We need the robot's head for a toy car that stands up. In car form it hides face down under a flap of the roof; as the car rises, the flap turns 90° and shows the face. Take the neck end of the head's flat back as datum. The flap carries two pegs, 2.4 mm across, on the centre line 6 and 16 mm from the neck. They rise from 4.2 mm bosses that end 1 mm inside the back plane, and are 4 mm long. The hidden head must fit an opening 23 mm wide, 27 mm long and 19 mm deep. It carries no load but its own weight and the shock of an 850 mm drop, and children will pull at it. The face must read as a robot's without paint. 200,000 a year.

With no paint, the face has to come from relief, so I mould the head in black ABS with raised brows, eyes, a crest and a mouth guard. All of them face the same way as the mould opens, so two plates are enough and no slide is needed.

The helmet is 23 mm long and 18 mm wide. With its crest it is 16.4 mm deep, which leaves room in the opening. It is hollow from the back with a wall of about 1.4 mm, to save weight and keep sink marks off most of the face. The crest and the mouth guard are solid, though: there the plastic is 3 to 4.4 mm thick, and their tops will sink a little. I accept that, as they stand 2.2 and 1.6 mm proud and still read.

Two 4.8 mm bosses stand inside, 6 and 16 mm from the neck. They end 1 mm below the back plane, where the flap's own bosses meet them. Their 2.5 mm holes take the 2.4 mm pegs with room for cement. Two pegs also stop the head from turning.

The model, in build123d:

```python
"""Head. Face down, with the neck at x = 0 and the back at z = 0."""

from build123d import *

SIDES = (-1, 1)
DRAFT = 0.7
BOSS = 4.8
DOWEL_HOLE = 2.5
HEAD_PEGS = (-6, -16)


def disc(diameter, at=(0, 0)):
    with BuildSketch() as sketch:
        with Locations(at):
            Circle(diameter / 2)
    return sketch.face()


def outline(points, radius=0):
    with BuildSketch() as sketch:
        Polygon(*points, align=None)
        if radius:
            fillet(sketch.vertices(), radius)
    return sketch.face()


def both_sides(half):
    """The points of a plan, from those of its right half."""
    return half + [(x, -y) for x, y in half[::-1] if y]


def on_side(points, side):
    return [(x, side * y) for x, y in points]


def prism(axis, profile, start, end, draft=DRAFT):
    """A profile drawn in (y, z), (x, z) or (x, y), extruded along X, Y or Z. It is full size at start and narrows by the draft."""
    plane, way = {"X": (Plane.YZ, 1), "Y": (Plane.XZ, -1), "Z": (Plane.XY, 1)}[axis]
    solid = Solid.extrude(profile, (0, 0, abs(end - start)))
    if draft:
        solid = solid.draft(solid.faces() - solid.faces().filter_by(Plane.XY), Plane.XY, draft)
    return plane.offset(way * start).location * (solid if (end - start) * way > 0 else solid.mirror(Plane.XY))


def pad(axis, profiles, start, end, draft=DRAFT, mode=Mode.ADD):
    add([prism(axis, profile, start, end, draft) for profile in (profiles if isinstance(profiles, list) else [profiles])], mode=mode)


def pocket(axis, profiles, start, end, draft=DRAFT):
    pad(axis, profiles, start, end, draft, Mode.SUBTRACT)


def helmet(inset):
    """The outside of the head, or with an inset a surface under it."""
    plan = [(0, 7.5), (-6, 8.6), (-15, 9), (-20.6, 7.2), (-22.7, 3.2), (-23, 0)]
    levels = [(0, 1, 1), (-7, 0.98, 0.98), (-10, 0.96, 0.9), (-12.5, 0.92, 0.72), (-14.2, 0.84, 0.42)]  # z, and the scale along and across
    wires = []
    for z, along, wide in levels:
        z += inset * min(1, max(0.1, (-z - 6) / 7))
        points = [(-10.5 + (x + 10.5) * (along - inset / 11), y * (wide - inset / 9.5), z) for x, y in both_sides(plan)]
        wires.append(Wire([Edge.make_spline(points, parameters=list(range(len(points)))), Edge.make_line(points[-1], points[0])]))
    return Solid.make_loft(wires, ruled=True)


brows = [on_side([(-11.6, 1.2), (-11, 5), (-13, 8.4), (-19.5, 8.6), (-15.6, 5.6), (-14.8, 1.2)], s) for s in SIDES]
eyes = [on_side([(-9.2, 3), (-9.2, 5.4), (-10.3, 5.8), (-10.6, 3)], s) for s in SIDES]
with BuildPart() as head:
    add(helmet(0))
    add([prism("Z", outline(plate), -0.1, -18, 0.6) & helmet(-0.8) for plate in brows + eyes])
    pad("Z", outline(both_sides([(-10.6, 1.3), (-13.5, 2.7), (-17, 1.6)])), -13.5, -16.4, 12)  # crest
    pad("Z", outline(both_sides([(-3.4, 0.7), (-7.6, 2.4), (-10.9, 1.3)])), -13.5, -15.8, 10)  # mouth guard
    add(helmet(1.4).cut(*[prism("Z", disc(BOSS, (x, 0)), -15, -1) for x in HEAD_PEGS]), mode=Mode.SUBTRACT)
    pocket("Z", [disc(DOWEL_HOLE, (x, 0)) for x in HEAD_PEGS], -1, -12)

result = head.part
```
